- Joins the main hull of a small ROV to a lower tube, and carries one bracket of a side frame.
- Hull: 100 mm across. Lower tube: 45 mm across, parallel to it, its centre 50 mm outboard and 80 mm below. Both are aluminium 6061.
- Datum: the line between the two centres. The bracket's seat is parallel to it, 13 mm outboard, and centred 61 mm from the hull's centre.
- The bracket is 32 mm wide and has two M4 screws, 16 mm apart along the hull. They pull on a nut plate of 28 x 12 x 4 mm behind.
- To level the vehicle, the bracket must slide at least 15 mm each way along the hull.
- The hull ends 44 mm from the bracket's middle position.
- Load: 50 N upright, 79 mm outboard of the seat.
- Sea water. 200 a year.

A flat plate between the two tubes does both jobs, and laser cutting gives it without a tool. It is 6061, like the tubes it is welded to.

The load makes 50 N x 79 mm = 3.95 N m. With both long edges welded, about half of that goes each way: 1.98 N m on a strip 32 mm wide and 4 mm thick is 23 MPa. At 2 mm thickness it would be 93 MPa, too near the strength of welded 6061.

With 4 mm of plate behind the seat, the inner face lies 9 mm from the centre line. There the gap between the tubes is 24.5 mm, which is the plate's width. The square edges touch at the inner face and stand open at the outer one, where the weld goes in.

The slot is 60 x 6 mm and lets the pair of screws slide 20 mm each way. The plate is 74 mm long, which leaves 7 mm beyond each end of the slot and stays inside the hull's end.

The part in build123d (millimetres):

```python
"""Strut. The origin is the middle of its inner face, 9 mm outboard of the line between the two centres; x runs along the hull, y toward the hull's centre, z outboard to the seat."""

import math
from build123d import *

HULL_D = 100
HULL_Z = 251
TUBE_D = 45
TUBE_X = 50
TUBE_Z = 171
STRUT_L, STRUT_T, STRUT_OFFSET, STRUT_SLOT = 74, 4, 9, (60, 6)
STRUT_FROM = math.sqrt((HULL_D / 2) ** 2 - STRUT_OFFSET**2)
STRUT_TO = math.hypot(TUBE_X, HULL_Z - TUBE_Z) - math.sqrt((TUBE_D / 2) ** 2 - STRUT_OFFSET**2)

with BuildPart() as strut:
    with BuildSketch():
        Rectangle(STRUT_L, STRUT_TO - STRUT_FROM)
        SlotOverall(*STRUT_SLOT, mode=Mode.SUBTRACT)  # the frames and their ballast slide here, to set the vehicle level
    extrude(amount=STRUT_T)

result = strut.part
```
